Two lift chains on a pallet stacker need a fixed end, and the tall lift cylinder between them needs steadying at the same height. One piece should do both.

Take the cylinder's axis as x = y = 0, and z = 0 at the underside of a steel crossbar on the frame. The crossbar covers x 68 to 123, is 25 mm thick, and has 11 mm holes at x = 106, y ±50. Below it the bulkhead has an opening 162 mm wide and 26 high. The chains pull straight up at x = 44, y ±62, with 5.5 kN each, on M12 anchor bolts with nuts on both sides. The cylinder's tube is 55 mm. A clamp closes round it from the other side, with M6 screws at y ±37, 12.5 mm below the crossbar.

A cable hangs at x = 44, y = 100; keep 5 mm off it. 300 a year, indoors.

The chains pull up, so the block goes under the crossbar and is pressed against it. A flat 25 mm plate of S355 passes through the bulkhead's opening with 1 mm to spare in width each side and in height.

The chains act 24 mm in front of the crossbar's edge. Their 11 kN bend the plate with 264 N·m there, about 16 MPa over 160 × 25 mm. They also lever its back end down. Two M10 screws through the crossbar, 38 mm behind that edge, hold it with about 3.5 kN each.

The outline is laser-cut, 123 × 160 mm, with half of the 55 mm cylinder seat in its front edge. That edge lies on the cylinder's axis. The clamp stops 1 mm short of it, so that it can be drawn tight on the tube, and two M6 threads 16 mm deep take its screws. The chain bolts pass through 13.5 mm holes and are adjusted by their nuts. At y ±80 the block stays well inside the cable.

The part in CadQuery (millimetres):

```python
"""Anchor block. Takes the fixed ends of the chains, and steadies the cylinder.

Here the cylinder's axis is at x = 92, y = 0, and z = 0 is the block's underside; the crossbar's underside is at z = 25.
"""

import cadquery as cq

SIDES = (-1, 1)  # near, far
CLEAR = {3: 3.4, 4: 4.5, 5: 5.5, 6: 6.6, 8: 9, 10: 11, 12: 13.5, 16: 16.3, 20: 21, 22: 22.3}  # holes that threads pass through
RAM_X = 92
RAM_TUBE = 55
CHAIN_Y = 62
CHAIN_R = 44
ANCHOR_T = 25
ANCHOR_X = (RAM_X, 215)
ANCHOR_W = 160
ANCHOR_SCREWS = [(198, -50), (198, 50)]
CLAMP_SCREW_Y = 37

x0, x1 = ANCHOR_X
piece = (
    cq.Workplane("XY", origin=(x0, 0, 0))
    .box(x1 - x0, ANCHOR_W, ANCHOR_T, centered=(False, True, False))
    .edges("|Z")
    .fillet(5)
    .faces(">Z")
    .workplane(origin=(0, 0, 0))
    .pushPoints([(RAM_X, 0)])
    .hole(RAM_TUBE)
    .pushPoints([(RAM_X + CHAIN_R, s * CHAIN_Y) for s in SIDES])
    .hole(CLEAR[12])
    .pushPoints(ANCHOR_SCREWS)
    .hole(10)
)
clamp_holes = (
    cq.Workplane("YZ", origin=(x0, 0, ANCHOR_T / 2))
    .pushPoints([(s * CLAMP_SCREW_Y, 0) for s in SIDES])
    .circle(6 / 2)
    .extrude(16)
)

result = piece.cut(clamp_holes)
```
